The lower end of an exoskeleton's shank lever is a bare metal bar that catches clothing, and a cover should hide it. The bar is 16 mm wide and 9 mm thick. From its lower end, a cuff's rib, 21 mm wide, lies against its inner face from 3 mm below to 100 mm above, and a crank starts 131 mm above. The cover can be bonded to the bar, sees only knocks and rubbing cloth in dry rooms, and is needed ten times a year.

Nothing loads this part, so it should be thin, smooth and quick to fit. It is a channel printed in PA12, glued over the bar.

It is 21 mm wide, so that its sides run flush into the rib beneath, and as deep as the bar, so that it closes on the rib. Inside it is 16.5 mm wide, a play of 0.25 mm a side for the glue. That leaves side walls of 2.25 mm; the face is 1.6 mm thick.

The cover runs from 3 mm below the bar's end to 95 mm above it. Its lower end is closed by a 2.5 mm wall, which hides the bar's corner. The upper end is open, because the bar carries on there. The long outer edges are rounded to 2.5 mm so that trousers slide over them. The outer edges round the two ends, across the face and down the sides, are rounded too, to 1 mm, since cloth that moves along the leg would catch on square ones. At the open end this leaves 0.6 mm of the face's thickness, so the rim isn't sharp.

The part in FreeCAD (millimetres):

```python
"""Lever cover. y points up the bar, whose lower end lies at y = -192; z = 0 is the bar's outer face."""

import FreeCAD as App
import Part
from FreeCAD import Vector

PRINT_PLAY = 0.25  # a side
BAR_W = 16
SHANK_ENDS = (-192, -9.5)
SHANK_T = 9
SHANK_RIB_W = 21
COVER_ENDS = (-195, -97)
COVER_T = 1.6


def block(xs, ys, zs):
    size = [abs(b - a) for a, b in (xs, ys, zs)]
    return Part.makeBox(*size, Vector(min(xs), min(ys), min(zs)))


def about(middle, size):
    return middle - size / 2, middle + size / 2


def top_edges(shape, direction):
    return [
        e for e in shape.Edges
        if abs(e.CenterOfMass.z - COVER_T) < 0.01
        and isinstance(e.Curve, Part.Line)
        and abs(e.Curve.Direction.dot(direction)) > 0.999
    ]


cover = block(about(0, SHANK_RIB_W), COVER_ENDS, (-SHANK_T, COVER_T))
cover = cover.makeFillet(2.5, top_edges(cover, Vector(0, 1, 0)))
cover = cover.makeFillet(1, top_edges(cover, Vector(1, 0, 0)))  # across both ends; the round runs on down the sides
cover = cover.cut(block(about(0, BAR_W + 2 * PRINT_PLAY), (SHANK_ENDS[0] - 2 * PRINT_PLAY, 0), (-SHANK_T, 0)))

result = cover.removeSplitter()
Part.show(result)
```
